Four small motors in a cleaning robot, two for the wheels and two for the side brushes, should share one first-stage gear on their knurled 2 mm shafts, 6.7 mm long. It drives acetal gears of module 0.5 and 20 degrees pressure angle, 2.5 mm wide: 50 teeth at 15.5 mm centres on the wheels, 44 teeth at 14 mm on the brushes. Both have a profile shift of -0.3. Measured from the motor's face, the wheel's gear lies from 2.4 to 4.9 mm and the brush's from 3.7 to 6.2 mm; a boss on the motor takes the first 1.6 mm. The wheel motor turns at 4,500 rpm and gives about 14 mN m in a jam, the brush motor 7,500 rpm and less torque. That makes 240,000 a year.

Both centre distances call for 12 teeth: 0.5 × (12 + 50) / 2 = 15.5 mm, and 0.5 × (12 + 44) / 2 = 14 mm. Twelve teeth of 20 degrees would be undercut without a profile shift of about 0.3, so the pinion has +0.3, which also balances the gears' -0.3.

It is moulded in nylon, which runs more quietly and wears less against acetal than acetal on itself. A jam puts about 5 N on the teeth (14 mN m over 3 mm).

The width of 3.6 mm covers the 2.5 mm gear with room for error in pressing, and fits both positions on the shaft. The bore of 1.95 mm grips the knurled shaft, so no flat or glue is needed, and 1.5 mm of nylon remains between bore and tooth root. With straight teeth and two flat faces it comes from a simple mould with many cavities.

The model, in CadQuery:

```python
"""Pinion. Its z = 0 is its own end face, not the motor's: it is pressed on from 2.2 to 5.8 mm off the motor's face for a wheel, and from 3.0 to 6.6 mm for a brush."""

import math
import cadquery as cq

SIDES = (-1, 1)
PINION = (0.5, 12, 0.3)
BACKLASH = 0.07
PINION_W = 3.6


def polar(r, degrees):
    return r * math.cos(math.radians(degrees)), r * math.sin(math.radians(degrees))


def teeth(module, count, shift):
    """An involute gear of 20 degrees, with a tooth on +x."""
    pitch, pressure = module * count / 2, math.radians(20)
    base, root, tip = pitch * math.cos(pressure), pitch - module * (1.25 - shift), pitch + module * (1 + shift - 0.1 * (shift > 0))
    thick = module * (math.pi / 2 + 2 * shift * math.tan(pressure)) - BACKLASH

    def half(r):
        a = math.acos(min(base / r, 1))
        return math.degrees(thick / 2 / pitch + math.tan(pressure) - pressure - math.tan(a) + a)

    low = max(base, root)
    radii = [root] * (root < base) + [low, (low + tip) / 2, tip]
    outline = cq.Workplane("XY")
    for k in range(count):
        up, down = ([polar(r, 360 * k / count + s * half(r)) for r in radii] for s in SIDES)
        outline = outline.lineTo(*up[0]) if k else outline.moveTo(*up[0])
        if root < base:
            outline = outline.lineTo(*up[1])
        outline = outline.threePointArc(up[-2], up[-1]).lineTo(*down[-1]).threePointArc(down[-2], down[-3])
        if root < base:
            outline = outline.lineTo(*down[0])
    return outline.close()


bore = 1.95

pinion = teeth(*PINION).extrude(PINION_W)
pinion = pinion.cut(cq.Workplane("XY").circle(bore / 2).extrude(PINION_W))

result = pinion
```
